- Holds a pressure cooker's vent tube from inside the lid, and lets steam into it.
- Depths count down from the lid's underside.
- Vent tube: M8 thread from 2.2 to 11.4 mm deep, with a 6.2 mm neck above it; bore 3.5 mm.
- Lid: 8.2 mm hole, flat round it.
- Rubber washer between nut and lid: 13.5 mm across, 1.5 mm thick. It should be squeezed by about 20%, however hard the nut is tightened.
- One scrap of food, bean skin for instance, must not choke the 3.5 mm bore.
- Up to about 30 mm of depth is free.
- The lid's lever pulls on the thread with 65 N, up to 170 N.
- Steam at 117 °C, splashing food, washing by hand.
- 200,000 a year.

Two jobs set the shape: a fixed squeeze on the washer, and several ways in for the steam.

For the first, the top has a recess 16.5 mm wide and 1.2 mm deep. The rim meets the lid metal to metal, so the 1.5 mm washer is always squeezed by 20%. The recess is 3 mm wider than the washer, which leaves the rubber room to spread.

For the second, the nut runs on past the tube's end, to 21 mm. One 3 mm inlet opens in the bottom and two in opposite flats, 16.5 mm down. Each has 7.1 mm²; with one blocked, 14.1 mm² remains for a bore of 9.6 mm². They meet in a 6.8 mm chamber, the M8 tapping drill carried on below the thread.

The load is small, so aluminium 6061-T6 will do, turned and tapped from 19 mm hexagon bar. The side inlets are drilled in a jig, square to the flats. Left bare, the metal will dull with washing.

The part in CadQuery (millimetres):

```python
"""Vent nut."""

import cadquery as cq
import math

THREAD_D = 8
NUT_HEX, NUT_L, RECESS_D, RECESS_DEPTH, NUT_THREAD, NUT_DRILL, NUT_DEPTH = 19, 21, 16.5, 1.2, 13.5, 6.8, 18.5
INLET_D, INLET_Z, CHAMFER = 3, 16.5, 0.5


def turned(*points):
    """A half section of (r, z) points, revolved about z."""
    return cq.Workplane("XZ").polyline(points).close().revolve(360, (0, 0, 0), (0, 1, 0))


nut = cq.Workplane("XY").polygon(6, NUT_HEX / math.cos(math.pi / 6)).extrude(-NUT_L)
r = NUT_HEX / 2 - CHAMFER
nut = nut.cut(turned((r, -NUT_L), (r + 3, -NUT_L), (r + 3, 3 - NUT_L)))
for d, depth in ((RECESS_D, RECESS_DEPTH), (THREAD_D, NUT_THREAD), (NUT_DRILL, NUT_DEPTH), (INLET_D, NUT_L)):
    nut = nut.faces(">Z").workplane(origin=(0, 0, 0)).hole(d, depth)
inlet = cq.Workplane("XZ", origin=(0, 0, -INLET_Z)).circle(INLET_D / 2).extrude(NUT_HEX, both=True)
nut = nut.cut(inlet)

result = nut
```
